- Cross rail in the bottom of a welded console frame that carries a 650 kg vacuum machine. Each console has four, so 80 are needed a year.
- It lies between two long rails of 50 × 50 tube. Their facing sides are 820 apart, and all tops and undersides must be level.
- Plates 6 and 12 thick, for a floor and a hoist, are laid on top of some of the rails and welded.
- Under each outer rail are two screw feet, 320 either side of the rail's middle. Their bosses, 36 across, are welded on, as are panel bosses on the outer side.
- The frame's posts stand on the long rails, so the weight arrives at the rail's ends. On an uneven floor two diagonal feet may carry the whole machine, 650 × 9.81 / 2 = 3190 N each.
- Indoors, in a clean room.

The outer rails set the section, because their feet stand inboard of the load. From a foot to the middle of the long rail is 410 + 25 − 320 = 115 mm, so the worst moment is 3190 × 0.115 = 367 N m. A 50 × 50 × 3 tube has a section modulus of about 8000 mm³, which gives 46 MPa. S235 carries that easily and welds without preparation.

The 50 mm height also brings top and underside level with the long rails. The inner rails have no feet, but I keep all four alike: one saw setting and one piece to stock.

The tube is sawn square to 820 and butts against the long rails' flat sides. It has no holes, since everything that it carries is welded on. It is powder coated with the finished frame.

The model, in OpenSCAD:

```openscad
// Sill rail.

$fn = 96;

tube = 50;
tube_wall = 3;
tube_r = 4;
frame_front = -120;
frame_rear = 800;
eps = 0.1;

sill_span = frame_rear - frame_front - 2 * tube;


module rounded_rectangle(w, h, r) {
    offset(r) square([w - 2 * r, h - 2 * r], center = true);
}

// Square tube along y, centred on the origin.
module box_tube(length, w = tube, h = tube, wall = tube_wall) {
    rotate([90, 0, 0])
        difference() {
            linear_extrude(length, center = true)
                rounded_rectangle(w, h, tube_r);
            linear_extrude(length + 2 * eps, center = true)
                rounded_rectangle(w - 2 * wall, h - 2 * wall, tube_r - wall);
        }
}

module sill_rail() {
    box_tube(sill_span);
}

sill_rail();
```
